- Couples the two jaws of a small gripper so that they open and close together. One sits on top of each jaw's shaft, and a single part number must serve both.
- Datum: shaft axis at the shaft's upper shoulder; z up.
- Shaft end above the shoulder: 3 mm across, 10 mm long, with a flat 1 mm from the axis.
- The shafts stand 28 mm apart and turn opposite ways through 63 degrees. At mid-swing their flats face each other.
- A housing's top lies at z -0.9, and the shaft can sink 0.4 mm.
- Torque up to 49 N mm when a pupil prises one jaw.
- The shaft ends mustn't be exposed to fingers.
- Runs dry, indoors; 4,000 a year.

Equal and opposite motion at 28 mm calls for two wheels of 14 mm pitch radius. Module 1 gives 28 teeth, of which eight are kept: they span 103 degrees for a 63 degree swing. The load is 49 / 14 = 3.5 N on teeth 4 mm wide, light work for acetal, which also runs unlubricated.

Two identical parts face to face would meet tooth on tooth. So the teeth are turned a quarter pitch, 3.2 degrees, from the flat. One part then meshes with its own copy, and one mould serves both shafts.

A domed cap, about 16 mm across and 12 mm high, covers the shaft's end. Inside, a 6.2 mm boss grips the full 10 mm of shaft with 0.06 mm of interference, and the flat carries the torque.

The cap's wall is 1.6 mm, and an arched pocket from below thins the web behind the teeth to the same, so that it doesn't sink as it cools. The underside is flat and clears the housing by 0.5 mm when the shaft has sunk.

CAD program (CadQuery, mm):

```python
"""Gear sector."""

from math import acos, cos, degrees, radians, sin, sqrt, tan
import cadquery as cq

WALL, THIN_WALL = 2, 1.6
DRAFT = 1
PRESS = 0.06  # interference of metal in plastic, on the diameter
NECK_D = 3
NECK_FLAT = 1
MODULE, TEETH, SECTOR_TEETH, PRESSURE_ANGLE, BACKLASH, FACE_W = 1, 28, 8, 20, 0.15, 4
CORING_R, CORING_W = 9.8, 2.8
CAP_D = 16
CAP_H = 12
CAP_EDGE_R = 4


def slope(angle):
    return tan(radians(angle))


def polar(length, angle):
    return (length * cos(radians(angle)), length * sin(radians(angle)))


def boss(root, tip, d, draft=DRAFT):
    """A drafted post, or cored hole, d across at the tip."""
    height = abs(tip - root)
    ends = (d / 2 + height * slope(draft), d / 2)
    bottom_r, top_r = ends if tip > root else ends[::-1]
    return cq.Workplane(obj=cq.Solid.makeCone(bottom_r, top_r, height, cq.Vector(0, 0, min(root, tip))))


def flatted(d, flat):
    """The section of a shaft whose flat faces +x."""
    y = sqrt((d / 2) ** 2 - flat**2)
    return cq.Workplane("XY").moveTo(flat, -y).lineTo(flat, y).threePointArc((-d / 2, 0), (flat, -y)).close()


def tooth_flank(teeth, centre, side):
    """Points on one involute flank, from the root to the tip."""
    pitch_r = MODULE * teeth / 2
    base_r = pitch_r * cos(radians(PRESSURE_ANGLE))
    involute = lambda r: degrees(sqrt(r * r - base_r * base_r) / base_r - acos(base_r / r))
    half = 90 / teeth - degrees(BACKLASH / 4 / pitch_r) + involute(pitch_r)
    radii = [base_r + (pitch_r + MODULE - base_r) * k / 4 for k in range(5)]
    return [polar(pitch_r - 1.25 * MODULE, centre + side * half)] + [polar(r, centre + side * (half - involute(r))) for r in radii]


def tooth_angles(teeth, count, middle):
    return [middle + (k - (count - 1) / 2) * 360 / teeth for k in range(count)]


def toothed(teeth, angles):
    """A sector of a wheel with so many teeth."""
    root_r = MODULE * teeth / 2 - 1.25 * MODULE
    tip_r = MODULE * teeth / 2 + MODULE
    outline = cq.Workplane("XY").moveTo(0, 0)
    for k, angle in enumerate(angles):
        rising, falling = tooth_flank(teeth, angle, -1), tooth_flank(teeth, angle, 1)
        outline = outline.lineTo(*rising[0]) if k == 0 else outline.radiusArc(rising[0], -root_r)
        outline = (
            outline.lineTo(*rising[1])
            .spline(rising[2:], includeCurrent=True)
            .radiusArc(falling[-1], -tip_r)
            .spline(falling[-2:0:-1], includeCurrent=True)
            .lineTo(*falling[0])
        )
    return outline.close()


def cap(inset=0):
    return boss(0, CAP_H - inset, CAP_D - 2 * inset).edges(">Z").fillet(CAP_EDGE_R - inset)


TOOTH_ANGLES = tooth_angles(TEETH, SECTOR_TEETH, 90 / TEETH)


def sector_coring():
    """Between the cap and the toothed rim."""
    start, end = TOOTH_ANGLES[1], TOOTH_ANGLES[-2]
    middle = (start + end) / 2
    inner_r, outer_r = CORING_R - CORING_W / 2, CORING_R + CORING_W / 2
    return (
        cq.Workplane("XY")
        .moveTo(*polar(inner_r, start))
        .threePointArc(polar(inner_r, middle), polar(inner_r, end))
        .tangentArcPoint(polar(outer_r, end), relative=False)
        .threePointArc(polar(outer_r, middle), polar(outer_r, start))
        .tangentArcPoint(polar(inner_r, start), relative=False)
        .close()
        .extrude(FACE_W - THIN_WALL)
    )


def make_gear_sector():
    """The teeth stand a quarter pitch off the flat, so that two of it mesh."""
    return (
        toothed(TEETH, TOOTH_ANGLES)
        .extrude(FACE_W)
        .cut(sector_coring())
        .union(cap())
        .cut(cap(THIN_WALL))
        .union(boss(CAP_H - THIN_WALL, 0, 6.2))
        .cut(flatted(NECK_D - PRESS, NECK_FLAT - PRESS / 2).extrude(CAP_H - WALL))
        .cut(boss(0, 0.4, NECK_D - PRESS, 45))
    )


result = make_gear_sector()
```
